Two circuit boards in a small drone sit one above the other. The lower one must be clamped hard; the upper one carries a gyro and must float on rubber. One post at each of four places does both jobs. Heights count from the lower board's top face.

- Lower board: 1.6 mm thick, 2.8 mm hole. Right under it is an M2.5 insert, 4 mm long, with 3.5 mm of free depth below.
- Upper board: underside at 5.3 mm, 1.6 mm thick. It sits in a silicone grommet with a 4 mm bore and two lips, 7.5 mm across and 1.4 mm thick each. The lips should be squeezed by 0.1 mm apiece.
- On top: an M2.5 × 4 screw with a 0.5 mm washer, removable for service.
- Tightening torque: 0.15 N m.
- Quantity: 1,600 a year.

Clamping below and floating above call for a shouldered post. I turn it from 6 mm hexagon aluminium bar, so a spanner holds it and no flats need milling.

The hexagon is 4 mm high. Its lower face clamps the board and its upper face carries the grommet: 5.3 less a squeezed lip of 1.3. The neck is 4 mm across and 4.2 mm long. The free grommet and board measure 4.4 mm, so the washer stops on metal after 0.2 mm of squeeze, however hard the screw is turned.

The M2.5 stud is 6 mm long, enough for the board and the whole insert. A relief 1.9 mm across lets the thread end cleanly inside the board's thickness. It is also the weakest section: 0.15 N m pulls about 300 N, or 106 MPa over 2.8 mm². With the full torque twisting it as well, that becomes about 220 MPa, against a yield of some 275. The neck is tapped 4.5 mm deep, and the screw enters 3.5.

CAD program (build123d, mm):

```python
"""Board post. Clamps the lower board; its neck carries a grommet of the upper board and sets its squeeze."""

from build123d import *

POST_AF, POST_H, STUD_L, NECK_D, NECK_H, POST_TAP, POST_DRILL = 6, 4, 6, 4, 4.2, 4.5, 6.6
THREAD_D = 2.5
TAP_DRILL = 2.05
RELIEF_D = 1.9
RELIEF_L = 1.5
POST_CHAMFER = 0.3

top, r, c = POST_H + NECK_H, THREAD_D / 2, POST_CHAMFER
with BuildPart() as post:
    with BuildSketch():
        RegularPolygon(POST_AF / 2, 6, major_radius=False)
    extrude(amount=POST_H)
    with BuildSketch(Plane.XZ):
        Polygon((0, -STUD_L), (r - c, -STUD_L), (r, c - STUD_L), (r, -RELIEF_L), (RELIEF_D / 2, -RELIEF_L), (RELIEF_D / 2, 0), (NECK_D / 2, 0),
                (NECK_D / 2, top - c), (NECK_D / 2 - c, top), (0, top), align=None)
    revolve(axis=Axis.Z)
    with BuildSketch(Plane.XZ):
        Polygon((0, top), (r, top), (r, top - POST_TAP), (TAP_DRILL / 2, top - POST_TAP), (TAP_DRILL / 2, top - POST_DRILL + 0.3 * TAP_DRILL), (0, top - POST_DRILL), align=None)
    revolve(axis=Axis.Z, mode=Mode.SUBTRACT)

result = post.part
```
